A rubber track is kept tight by a screw that pushes its front idler forward. This part is the abutment behind that screw, inside the track beam.

The beam is a downward-open channel, 138 mm wide inside, with inner corner radii of 5 mm. Measured from the underside of its top, the walls end 120 mm down and the screw's axis lies 62 mm down, midway between the walls. The screw bears with a hexagon 22 mm across flats. Behind it an M12 tail, 30 mm long, passes through your part and takes a lock nut 14.4 mm high on the far side.

At the travel drive's torque limit the screw pushes with 5.4 kN. Mud and water reach everything. 240 a year.

The thrust acts at the middle and has to reach the channel's walls, so I fill the channel with a flat plate, 138 x 120 mm, welded in. It is laser-cut from 10 mm S235 and painted with the beam.

Taken as a strip that spans only from wall to wall, it sees 5.4 kN x 138 / 4 = 186 N m. Across the hole the section is (120 - 12.5) x 10² / 6 = 1,790 mm³, which gives 104 MPa. The weld to the channel's top helps further.

The 12.5 mm hole passes the M12 tail and leaves the hexagon a full seat. Of the 30 mm tail, 10 mm lie in the plate and 14.4 mm in the nut, so the thread still shows. The upper corners are cut off by 8 mm to clear the channel's 5 mm radii.

CAD program (CadQuery, mm):

```python
"""Tension wall. The origin lies on the screw's axis, 62 below the underside of the channel's top; y is up, and the hexagon bears on the face at z = 0. BEAM_TOP, BEAM_HEM and IDLER_Z are heights above the ground."""

import cadquery as cq

CARCASS = 16
LUG_H = 16
RUN_Z = CARCASS + LUG_H
IDLER_D = 196
IDLER_Z = RUN_Z + IDLER_D / 2
BEAM_W, BEAM_T, BEAM_TOP = 148, 5, 197
BEAM_HEM = 72
BEAM_IN = BEAM_W / 2 - BEAM_T
WALL_T = 10

top, low = BEAM_TOP - BEAM_T - IDLER_Z, BEAM_HEM - IDLER_Z
result = (
    cq.Workplane("XY")
    .polyline([(-BEAM_IN, low), (BEAM_IN, low), (BEAM_IN, top - 8), (BEAM_IN - 8, top), (8 - BEAM_IN, top), (-BEAM_IN, top - 8)])
    .close()
    .moveTo(0, 0)
    .circle(12.5 / 2)
    .extrude(WALL_T)
)
```
